This part joins a sliding machine table to its carriage. One design serves both sides of the table.

- Datum: table middle, at the underside of its frame; y runs along the travel.
- Above: frame tubes, 50 mm wide, cross at y = 0, ±410 and ±820, and rest on it.
- Below: a carriage shoe, 20 mm thick, 60 mm under the datum. Its M12 threads are at y = ±205, ±470 and ±700. The table must lift off.
- On one side hangs a drive plate, 466 mm long, centred at y = 720. Its four M10 screws are at y = 520, 640, 800 and 920, 30 mm below the datum.
- Loads: 11.4 kN downward; 12 kN peak along y from the drive.
- Quantity: 40 a year.

The gap sets the height at 60 mm. The shoe supports most of the length, so bending is small and the screws decide the width. A 40 mm bar leaves 13 mm beside each 13.5 mm hole and gives the drive's threads their full width.

Six M12 × 80 screws pass down between the frame tubes into the shoe. Four M10 threads in the side take the drive, 3 kN each along the travel at peak. Both bars have them, so there is one part to stock.

The bar runs from y = −850 to 1,000. It passes under five tubes and carries on beyond the drive plate. It is S235 flat bar, sawn, welded to the frame with 5 mm of stock on its underside, then faced to 60 mm and drilled, so that both bars lie in one plane on the shoes.

The part in CadQuery (millimetres):

```python
"""Table bearer.

x = 0 is the bar's own middle, which lies 540 mm to either side of the table's; y and z are measured from the table's datum.
"""

import cadquery as cq

BOTH = (-1, 1)


def either(*values):
    return [s * v for v in values for s in BOTH]


CLEAR = {3: 3.4, 4: 4.5, 5: 5.5, 6: 6.6, 8: 9, 10: 11, 12: 13.5, 16: 17.5, 20: 22}
TABLE_L = 2500
TABLE_UNDER = 515
BEARER_W = 40
BEARER_H = 60
BEARER_YS = (-850, 1000)
BEARER_SCREWS = either(205, 470, 700)
Y_DRIVE_Y = 1970
Y_PLATE_SCREWS = either(80, 200)
Y_PLATE_Z = 485


result = (
    cq.Workplane("XY", origin=(0, BEARER_YS[0], -BEARER_H))
    .box(BEARER_W, BEARER_YS[1] - BEARER_YS[0], BEARER_H, centered=(True, False, False))
    .faces(">Z")
    .workplane(origin=(0, 0, 0))
    .pushPoints([(0, y) for y in BEARER_SCREWS])
    .hole(CLEAR[12])
    .faces(">X")
    .workplane(origin=(0, Y_DRIVE_Y - TABLE_L / 2, Y_PLATE_Z - TABLE_UNDER))
    .pushPoints([(y, 0) for y in Y_PLATE_SCREWS])
    .hole(10)
)
```
